Thirty a year are needed of a cross member that ties the two sides of a mobile robot's frame, where 25 mm square aluminium tubes face each other 267 mm apart. Two of the three in each robot support the floor; the third carries the lower end of a tilt actuator, whose pin lies 70 mm ahead of the member's axis at mid-length and presses down with up to 750 N. The robot works outdoors and gets wet. Two cable saddles, each 33 mm wide, are glued under the front floor member, centred 49 mm to each side of mid-length.

The actuator's beam decides the section. Taken as simply supported, 750 N at mid-length gives 750 x 267/4 = 50 N m. The pin's 70 mm offset adds a twist of 52 N m, half to each end. A closed section suits both.

In 25 x 25 x 2 mm tube the bending stress is 50,000/1,308 = 38 MPa and the shear from twist about 12 MPa, or some 44 MPa together. 6063 softened by welding yields at only some 55 to 65 MPa, and the lugs that hold the pin are welded on at mid-length, where the stress peaks. The tube therefore bears the full 750 N with a margin of 1.25 to 1.5 against yield. The two floor beams carry less and use the same piece.

It is sawn square to 267 mm and welded between the side tubes, which close both ends. A 3 mm hole in one wall lets hot air out while the last weld is made. It sits 80 mm from mid-length, away from the highest bending stress, and faces down in the frame to let water out. On the front floor beam a cable saddle covers the underside from 32.5 to 65.5 mm from mid-length, and would shut a hole at 40 mm. At 80 mm the hole clears the saddle by 13 mm, and all three beams stay alike.

The model, in FreeCAD:

```python
"""Beam. It is drawn along z from one end; +X, the side with the vent hole, faces down in the frame."""

import FreeCAD as App
import Part
from FreeCAD import Vector

BODY_HALF = 160
SKIN = 1.5
TUBE, TUBE_WALL = 25, 2
FRAME_HALF = BODY_HALF - SKIN
CROSS_LEN = 2 * (FRAME_HALF - TUBE)
VENT_D = 3
X = Vector(1, 0, 0)


def square_bar(width, length):
    return Part.makeBox(width, width, length, Vector(-width / 2, -width / 2, 0))


vent_z = CROSS_LEN / 2 - 80  # beyond the cable saddle under the front floor beam

beam = square_bar(TUBE, CROSS_LEN).cut(square_bar(TUBE - 2 * TUBE_WALL, CROSS_LEN))
result = beam.cut(Part.makeCylinder(VENT_D / 2, TUBE, Vector(0, 0, vent_z), X))
Part.show(result)
```
